The rod of this air gripper carries up to 130 N of push and 112 N of pull from piston to levers.

Measure forward from the piston's front face. The piston has a 4.8 mm pilot, 1.5 deep, followed by an M3 thread 4.75 deep. Two hardened 2.5 mm m6 pins cross the rod in the same direction: one drives the levers at 14.1 mm, the other guides and signals at 23.0 mm. The front cover is 31.8 mm away, and the piston advances 4.6 mm toward it.

The rod slides in a 4.85 mm reamed hole and a U-cup for a 3/16 inch rod, whose relaxed lips open to 4.5 mm. It must be inserted from the front, piston end first, with both pins already fitted. Make 1,500 a year, for filtered air and petroleum grease.

Front insertion means the piston end must pass guide and seal without damage, so the piston screws on afterward. The rod ends in an M3 stud 4 mm long, behind a cone of 20 degrees a side. The cone starts at 4.18 mm, smaller than the 4.5 mm lip opening, and spreads the lip gently.

I turn it from stainless 420, which resists moisture and can be hardened where seal and guide run, then grind it to 4.76 mm. Without the stud it is 27.5 mm long, including the cone. Its nose stops 26.0 mm ahead of the piston face, leaving 1.2 mm to the cover at full advance.

The two cross holes are 2.48 mm for a press fit and countersunk on the side where the pins enter. The weakest plain section is the stud's 2.3 mm relief: 112/4.15 = 27 MPa from the air's pull alone, before the tightening load.

CAD program (build123d, mm):

```python
"""Rod. It takes both pins on the bench, and goes in from the cover end.

z runs from the nose toward the piston, whose front face is at z = 26.0.
BORE_FLOOR and the names ending in _X count rearward from the cover, with the piston drawn back.
"""

from collections import namedtuple
from math import asin, atan, degrees, radians, tan
from build123d import *

Thread = namedtuple("Thread", "d pitch drill mouth")
M3 = Thread(3.0, 0.5, 2.5, 3.3)
EDGE = 0.3
BORE_FLOOR = 27.2
JAW_TRAVEL = 5.5
JAW_STROKE = JAW_TRAVEL + 0.14  # the extra helps to make up for the play in the linkage
PIVOT_X, PIVOT_Y = 15.5, 5.0
DRIVE_D = 2.5
DRIVE_X = 17.7  # when closed
TARGET_X = 8.8
TARGET_D = 2.5
LONG_ARM, TIP_Y = 7.2, 4.4  # the lever tip stands TIP_Y off centre when closed
ARM_SHUT = degrees(asin((PIVOT_Y - TIP_Y) / LONG_ARM))
SWING = ARM_SHUT + degrees(asin((TIP_Y + JAW_STROKE - PIVOT_Y) / LONG_ARM))
FORK_SHUT = degrees(atan((DRIVE_X - PIVOT_X) / PIVOT_Y))
STROKE = DRIVE_X - PIVOT_X + PIVOT_Y * tan(radians(SWING - FORK_SHUT))
PISTON_X = BORE_FLOOR + STROKE
PILOT_L = 1.5
ROD_D, ROD_CHAMFER, NOSE_X = 4.76, 0.5, 5.8
ROD_L = PISTON_X + PILOT_L - NOSE_X
ROD_LEAD_L, ROD_LEAD_ANGLE = 0.8, 20  # a cone that spreads the seal's lip
ROD_LEAD = ROD_LEAD_L * tan(radians(ROD_LEAD_ANGLE))
STUD_L, RELIEF_D, RELIEF_R = 4.0, 2.3, 0.5  # M3, for the piston
PIN_PRESS = 0.02
CROSS_HOLES = [(TARGET_X - NOSE_X, TARGET_D - PIN_PRESS), (DRIVE_X - NOSE_X, DRIVE_D - PIN_PRESS)]  # z, diameter
UP = (Align.CENTER, Align.CENTER, Align.MIN)
DOWN = (Align.CENTER, Align.CENTER, Align.MAX)

with BuildPart() as rod:
    Cylinder(ROD_D / 2, ROD_L - ROD_LEAD_L, align=UP)
    chamfer(rod.edges().sort_by(Axis.Z)[0], ROD_CHAMFER)
    with Locations((0, 0, ROD_L)):
        Cone(ROD_D / 2, ROD_D / 2 - ROD_LEAD, ROD_LEAD_L, align=DOWN)
    with Locations((0, 0, ROD_L)):
        Cylinder(M3.d / 2, STUD_L, align=UP)
    chamfer(rod.edges().sort_by(Axis.Z)[-1], EDGE)
    with BuildSketch(Plane.XZ):
        SlotCenterPoint((ROD_D / 2, ROD_L + RELIEF_R), (RELIEF_D / 2 + RELIEF_R, ROD_L + RELIEF_R), 2 * RELIEF_R)
    revolve(axis=Axis.Z, mode=Mode.SUBTRACT)
    for z, d in CROSS_HOLES:
        with Locations(Plane((-ROD_D / 2, 0, z), z_dir=(-1, 0, 0))):
            CounterSinkHole(d / 2, d / 2 + EDGE, 2 * ROD_D, 90)

result = rod.part
```
